Wanted: the wall of a lift-out coarse sieve, which nests in the fine sieve of a honey strainer.

The fine sieve has a 231 mm bore. Its top edge is a round rim, 4.5 mm thick, on a centreline radius of 117.75 mm. Take the top of that rim as datum. Your part hangs on it, drops in and lifts out by hand, and may reach 50 mm below it.

The sieve's floor is a bought disc of woven steel cloth with 2 mm openings, 1 mm thick. Its edge is turned down into a skirt that reaches 5 mm below the cloth's top face. Crushed, the skirt is 0.8 mm thick and 226.8 mm across outside. Hold it so that no gap is wider than the cloth's openings.

At least 1.5 litres of honey must fit above the cloth. Allow for 100 N pressed down on it. The sieve is rinsed in hot water and handled with bare hands. We build 3,000 a year.

The cloth's skirt sets the inside diameter at 226.8 mm. With 0.6 mm strip the wall is 228 mm outside, which leaves 1.5 mm all round in the bore. Stainless steel 304 stands up to honey and hot water. The strip is rolled and butt welded into a ring.

The lower edge folds inward and up round the skirt, and grips 4 mm of it. Whether that grip holds at 100 N needs a test. The cloth lies on the fold's top edge, 5 mm up, and the rounded underside leads the sieve into the bore.

The top curls outward to a 4.5 mm round, 235.8 mm across. It can't pass the 231 mm bore, so it lands on the fine sieve's rim and hides the raw edge. The curl's joint stays open by 0.4 mm, well under the cloth's openings.

At 50 mm high, the wall stands 44 mm above the cloth: π × 113.4² × 44 = 1.78 litres, less a little for the ridge. That ridge, 27 mm up, stiffens the wall. It points inward, so the outside slides freely. The lower edge hangs 46 mm below the datum.

The model, in FreeCAD:

```python
"""Hoop; heights from its lower edge, which hangs 46 mm below the datum."""

import math

import FreeCAD as App
import Part
from FreeCAD import Vector

RIM_D, CURL_D = 240, 4.5
CURL_ANGLE = 300  # the top edge is a hollow curl
SHEET = 0.6  # thickness of the strip
BEAD_BEND = 2.5
BEAD_W = 5
HOOP_R, HOOP_H = 114, 50
RIDGE_Z, RIDGE_DEPTH = 27, 1.5
JOINT_W, JOINT_AT = 0.4, 161
FOLD_H = 5  # the lower edge is folded up round the skirt of the cloth
COARSE_SEAM = 0.8

r, fold = HOOP_R - SHEET / 2, (COARSE_SEAM + SHEET) / 2

# tangent points of the bends at the foot and the crest of the ridge
slope = math.atan2(RIDGE_DEPTH, BEAD_W / 2)
foot = BEAD_BEND * math.tan(slope / 2)
crest = BEAD_BEND * math.tan(slope)
foot_x, foot_dz = r - foot * math.sin(slope), BEAD_W / 2 - foot * math.cos(slope)
crest_x, crest_dz = r - RIDGE_DEPTH + crest * math.sin(slope), crest * math.cos(slope)

# midpoints of the same bends
foot_mid_x = r - BEAD_BEND * (1 - math.cos(slope / 2))
foot_mid_dz = BEAD_W / 2 + foot - BEAD_BEND * math.sin(slope / 2)
crest_mid_x = crest_x - BEAD_BEND * (1 - math.cos(slope))

curl_r, curl_z = (CURL_D - SHEET) / 2, HOOP_H - CURL_D / 2
curl_end = Vector(
    r + curl_r * (1 - math.cos(math.radians(CURL_ANGLE))),
    0,
    curl_z + curl_r * math.sin(math.radians(CURL_ANGLE)),
)

fold_top = Vector(r - 2 * fold, 0, FOLD_H - SHEET / 2)
fold_in = Vector(r - 2 * fold, 0, fold + SHEET / 2)
fold_out = Vector(r, 0, fold + SHEET / 2)
ridge_start = Vector(r, 0, RIDGE_Z - BEAD_W / 2 - foot)
foot_low = Vector(foot_x, 0, RIDGE_Z - foot_dz)
crest_low = Vector(crest_x, 0, RIDGE_Z - crest_dz)
crest_high = Vector(crest_x, 0, RIDGE_Z + crest_dz)
foot_high = Vector(foot_x, 0, RIDGE_Z + foot_dz)
ridge_end = Vector(r, 0, RIDGE_Z + BEAD_W / 2 + foot)
curl_start = Vector(r, 0, curl_z)

strip = [
    Part.LineSegment(fold_top, fold_in),
    Part.Arc(fold_in, Vector(r - fold, 0, SHEET / 2), fold_out),
    Part.LineSegment(fold_out, ridge_start),
    Part.Arc(ridge_start, Vector(foot_mid_x, 0, RIDGE_Z - foot_mid_dz), foot_low),
    Part.LineSegment(foot_low, crest_low),
    Part.Arc(crest_low, Vector(crest_mid_x, 0, RIDGE_Z), crest_high),
    Part.LineSegment(crest_high, foot_high),
    Part.Arc(foot_high, Vector(foot_mid_x, 0, RIDGE_Z + foot_mid_dz), ridge_end),
    Part.LineSegment(ridge_end, curl_start),
    Part.Arc(curl_start, Vector(r + curl_r, 0, curl_z + curl_r), curl_end),
]
outline = Part.Wire([curve.toShape() for curve in strip]).makeOffset2D(SHEET / 2)
hoop = Part.Face(outline).revolve(Vector(0, 0, 0), Vector(0, 0, 1), 360)

# the butt weld ends under the curl, whose joint stays open
joint = Part.makeBox(
    RIM_D / 2,
    JOINT_W,
    2 * CURL_D + SHEET,
    Vector(0, -JOINT_W / 2, HOOP_H - CURL_D - SHEET / 2),
)
joint.rotate(Vector(0, 0, 0), Vector(0, 0, 1), JOINT_AT)

result = hoop.cut(joint)
Part.show(result)
```
